Datum: shaft axis at mid-width; x along the shaft, y toward the slide's base, z up; mm.
- Houses the driven pulley of a belt slide and carries the motor adapter.
- Two bearings, 42 outside, 12 wide, x 32 to 44 each side; outer rings stand still and need locating from inside.
- Pulley: 46 long, 61 across its flanges. It must go in before the shaft, which enters from either side.
- Mounting plate at y 47.5: M6 screws at x ±35, z -24 and +10; 5 mm dowels at x ±35, z -7. The belt leaves this way.
- Motor adapter on either side, at x ±44: four M5 on a 70 circle and four M4 on 56, all at 45°; 5 mm dowels at z ±26.
- Lid: four M4 on 63 x 50.
- Room: z -50 to +65.
- Loads: 3.3 kN belt pull, 30 N m.
- 600 a year, indoors.

Both bearing seats must line up, so the box is one milled block of 6061-T6, 88 x 95 x 90, with a single 42 H7 bore through both walls. Each bearing presses on its seat with 1,640 / (42 x 12) = 3.3 MPa.

The walls are 17.5 mm thick: 12 for the bearing, 1.85 for a circlip groove behind it and 3.65 of metal to back the ring. The adapter's threads are 8 mm deep and stay blind in that wall.

A pocket 53 wide opens toward the base and also above and below, so the pulley can be lowered in before the shaft is pressed through. It leaves 3.5 mm at each end of the pulley, 7 mm in front of its flanges and a 10 mm front wall.

Both sides carry the same adapter pattern, so one box serves left and right motors. The lid's threads lie in a recess 2.5 mm deep, repeated underneath.

The part in build123d (millimetres):

```python
"""Drive box."""

import math
from build123d import *

PITCH = {3: 0.5, 4: 0.7, 5: 0.8, 6: 1, 8: 1.25}
TAP_DRILL = {3: 2.5, 4: 3.3, 5: 4.2, 6: 5, 8: 6.8}
RUN_OUT = 3  # pitches of drilled hole under a blind thread
LEAD_IN = 0.3
REAM_STOCK, REAM_RUN_OUT = 0.2, 1
DOWEL_D = 5
DOWEL_HOLE = 6.5
DOWEL_SEAT = DOWEL_D - 0.02  # P7 where a dowel is pressed in, H7 in the piece that it locates
BOX_W, BOX_L, BOX_H, BOX_R = 88, 95, 90, 4
SHAFT_Z = 50
POCKET_W, POCKET_L, POCKET_R = 53, 85, 9
RECESS_W, RECESS_L, RECESS_DEEP, RECESS_R = 72, 87, 2.5, 3.5
LID_HOLES, LID_THREAD = (63, 50), 8
ADAPTER_HOLES = [(5, 70, 4, 45), (4, 56, 4, 45)]  # thread, pitch circle, count, first angle
ADAPTER_THREAD = 8
ADAPTER_DOWELS = (52, 2, 90)  # 5 H7 for ISO 2338 pins, which centre the motor's adapter on the shaft
BOX_SCREW_X = 35
BOX_SCREW_Z = (26, 60)
BOX_THREAD = 13.5
BOX_DOWEL_Z = 43
DRIVE_BEARING = (20, 42, 12, 27, 6.35)  # 6004, shielded: C 9.4 kN at 1100 N lasts 110,000 km
BOX_CLIP = (44.5, 1.85, 1.75, 5.9, 4.1, 2.5, 7.1)  # DIN 472 42 x 1.75
BORE_CHAMFER = 0.5
BOX_BORE = DRIVE_BEARING[1]
DRIVE_BEARING_X = BOX_W / 2 - DRIVE_BEARING[2]  # the inner faces, which stop on the bore circlips
SIDES = (-1, 1)
DOWN = (Align.CENTER, Align.CENTER, Align.MAX)
BOX_SCREWS = [(s * BOX_SCREW_X, z) for s in SIDES for z in BOX_SCREW_Z]
BOX_DOWELS = [(s * BOX_SCREW_X, BOX_DOWEL_Z) for s in SIDES]


def facing(point, way):
    """A place whose z axis points that way."""
    return Plane(origin=point, z_dir=way).location


def on_face(points, y, way):
    """Places at (x, z) on a face across the travel that looks toward way."""
    return [facing((x, y, z), (0, way, 0)) for x, z in points]


def tapped(d, depth, blind=True):
    Cylinder(d / 2, depth, align=DOWN, mode=Mode.SUBTRACT)
    if blind:
        Cylinder(TAP_DRILL[d] / 2, depth + RUN_OUT * PITCH[d], align=DOWN, mode=Mode.SUBTRACT)


def reamed(d, depth, to_floor=False):
    Cylinder((round(d) - REAM_STOCK) / 2, depth + REAM_RUN_OUT, align=DOWN, mode=Mode.SUBTRACT)
    Cylinder(d / 2, depth + REAM_RUN_OUT * to_floor, align=DOWN, mode=Mode.SUBTRACT)
    Cone(d / 2, d / 2 + LEAD_IN, LEAD_IN, align=DOWN, mode=Mode.SUBTRACT)


def adapter_points(circle, count, first):
    return [(circle / 2 * math.cos(a), circle / 2 * math.sin(a)) for a in (math.radians(first + 360 * k / count) for k in range(count))]


bore, rear = BOX_BORE, BOX_L / 2
with BuildPart() as box:
    Box(BOX_W, BOX_L, BOX_H)
    fillet(box.edges().filter_by(Axis.Z).group_by(Axis.Y)[0], BOX_R)
    with BuildSketch():  # the pulley's pocket, open toward the drive plate
        with Locations((0, rear)):
            RectangleRounded(POCKET_W, 2 * POCKET_L, POCKET_R)
    extrude(amount=BOX_H / 2, both=True, mode=Mode.SUBTRACT)
    for s in SIDES:
        with BuildSketch(Plane.XY.offset(s * BOX_H / 2)):
            with Locations((0, rear)):
                RectangleRounded(RECESS_W, 2 * RECESS_L, RECESS_R)
        extrude(amount=-s * RECESS_DEEP, mode=Mode.SUBTRACT)
        with Locations([facing((a * LID_HOLES[0] / 2, b * LID_HOLES[1] / 2, s * (BOX_H / 2 - RECESS_DEEP)), (0, 0, s)) for a in SIDES for b in SIDES]):
            tapped(4, LID_THREAD)
        with Locations(facing((s * BOX_W / 2, 0, 0), (s, 0, 0))):
            Cylinder(bore / 2, BOX_W / 2, align=DOWN, mode=Mode.SUBTRACT)
            Cone(bore / 2, bore / 2 + BORE_CHAMFER, BORE_CHAMFER, align=DOWN, mode=Mode.SUBTRACT)
        with Locations(facing((s * DRIVE_BEARING_X, 0, 0), (s, 0, 0))):
            Cylinder(BOX_CLIP[0] / 2, BOX_CLIP[1], align=DOWN, mode=Mode.SUBTRACT)
        for d, *pattern in ADAPTER_HOLES:
            with Locations([facing((s * BOX_W / 2, y, z), (s, 0, 0)) for y, z in adapter_points(*pattern)]):
                tapped(d, ADAPTER_THREAD)
        with Locations([facing((s * BOX_W / 2, y, z), (s, 0, 0)) for y, z in adapter_points(*ADAPTER_DOWELS)]):
            reamed(DOWEL_D, DOWEL_HOLE)
    with Locations(on_face([(x, z - SHAFT_Z) for x, z in BOX_SCREWS], rear, 1)):
        tapped(6, BOX_THREAD)
    with Locations(on_face([(x, z - SHAFT_Z) for x, z in BOX_DOWELS], rear, 1)):
        reamed(DOWEL_SEAT, DOWEL_HOLE)

result = box.part
```
